An instrument's only push button must stand on the base, not on the removable cover, and look through a 25.6 mm hole in that cover. Taking the button's axis and the underside of its 24 mm head as origin, with x rearward and y left, the cover's 3 mm wall lies just below zero, and the inner faces of its front and right sides stand 15 mm from the axis. Two posts with M3 threads end 12 mm below zero at (−9, 20) and (21, −9), and the button has an M22 thread with a flat 10.5 mm from the axis on the +x side. Its nut, 25 mm across flats and 3 mm thick, is tightened from below with a socket 34 mm across; a hand may press with 100 N, indoors, and 150 stands are needed a year.

The stand must bridge two skewed posts, pass through the cover and stop the button turning. Printed PA12 suits 150 odd-shaped pieces without a tool.

A 3 mm shelf joins the 28 mm round seat to two 9 mm pads. It lies 4 mm below the button's head, so it clears the cover's underside by 1 mm. A 24.4 mm collar rises from it through the cover's hole, with 0.6 mm free all round, and carries the head. The 22.2 mm hole has a matching flat.

The pads hang 5 mm below the shelf to the posts. Their edges stay at least 17.4 mm from the axis, just outside the socket's 17 mm. Screw heads sink 3.5 mm into them.

Under 100 N each pad takes about 50 N: 50 × 9.4/28 = 17 MPa in the shelf at the nut's edge. The button sits 8 mm off the line between the posts, so their joints also take 0.8 N m of tipping, which is to be tested.

The model, in CadQuery:

```python
"""Button stand.

x and y run from the button's axis, but z is counted from the table under the instrument: the underside of the button's head lies at z = RIM_Z.
BUTTON_AT and STAND_POSTS are places in the whole instrument.
"""

import math

import cadquery as cq

CLEAR = {2: 2.4, 2.5: 2.9, 3: 3.4, 4: 4.5, 5: 5.5}
COUNTERBORE = {3: 6, 4: 8}
LEAD_IN = 0.3
FRONT = -126
WIDTH = 310
RIM_Z = 86
BUTTON_AT = (FRONT + 18, 18 - WIDTH / 2)
FOOT_H = 16
BASE_T = 8
BASE_Z = FOOT_H + BASE_T
BUTTON_THREAD = 22
BUTTON_FLAT = 10.5
BUTTON_PLAY = 0.2
STAND_R = 14
STAND_Z = (79, 82)
STAND_COLLAR_D = 24.4
STAND_POSTS, STAND_POST_L, STAND_PAD_D, STAND_SUNK = [(-117, -117), (-87, -146)], 50, 9, 3.5  # the pads leave room for a socket of 34 across


def level(z):
    """A level workplane at height z."""
    return cq.Workplane("XY", origin=(0, 0, z))


def rim(angle, r=STAND_R, about=(0, 0)):
    """A point on a circle, by its angle in radians."""
    return about[0] + r * math.cos(angle), about[1] + r * math.sin(angle)


def tangents(post):
    """The angles at which the two lines from the stand's circle to a pad touch both, and the pad's own angle between them."""
    middle = math.atan2(post[1], post[0])
    spread = math.acos((STAND_R - STAND_PAD_D / 2) / math.hypot(*post))
    return middle + spread, middle, middle - spread


posts, foot = [(x - BUTTON_AT[0], y - BUTTON_AT[1]) for x, y in STAND_POSTS], BASE_Z + STAND_POST_L
pad_r = STAND_PAD_D / 2
(a0, a1, a2), (b0, b1, b2) = [tangents(post) for post in posts]

# clockwise round both pads; the stand's circle shows between them
plate = (
    level(STAND_Z[0])
    .moveTo(*rim(a0))
    .lineTo(*rim(a0, pad_r, posts[0]))
    .threePointArc(rim(a1, pad_r, posts[0]), rim(a2, pad_r, posts[0]))
    .lineTo(*rim(a2))
    .threePointArc(rim((a2 + b0) / 2), rim(b0))
    .lineTo(*rim(b0, pad_r, posts[1]))
    .threePointArc(rim(b1, pad_r, posts[1]), rim(b2, pad_r, posts[1]))
    .lineTo(*rim(b2))
    .threePointArc(rim((a0 + b2) / 2 + math.pi), rim(a0))
    .close()
    .extrude(STAND_Z[1] - STAND_Z[0])
)
pads = level(foot).pushPoints(posts).circle(pad_r).extrude(STAND_Z[0] - foot)
collar = (
    level(STAND_Z[1])
    .circle(STAND_COLLAR_D / 2)
    .extrude(RIM_Z - STAND_Z[1])
    .faces(">Z")
    .edges()
    .chamfer(LEAD_IN)
)

button_r = (BUTTON_THREAD + BUTTON_PLAY) / 2
flat_x = BUTTON_FLAT + BUTTON_PLAY / 2
flat_y = math.sqrt(button_r**2 - flat_x**2)
button_hole = (
    level(STAND_Z[0])
    .moveTo(flat_x, -flat_y)
    .lineTo(flat_x, flat_y)
    .threePointArc((-button_r, 0), (flat_x, -flat_y))
    .close()
    .extrude(RIM_Z - STAND_Z[0])
)

result = (
    plate.union(pads)
    .union(collar)
    .cut(button_hole)
    .copyWorkplane(level(STAND_Z[1]))
    .pushPoints(posts)
    .cboreHole(CLEAR[3], COUNTERBORE[3], STAND_SUNK, STAND_Z[1] - foot)
)
```
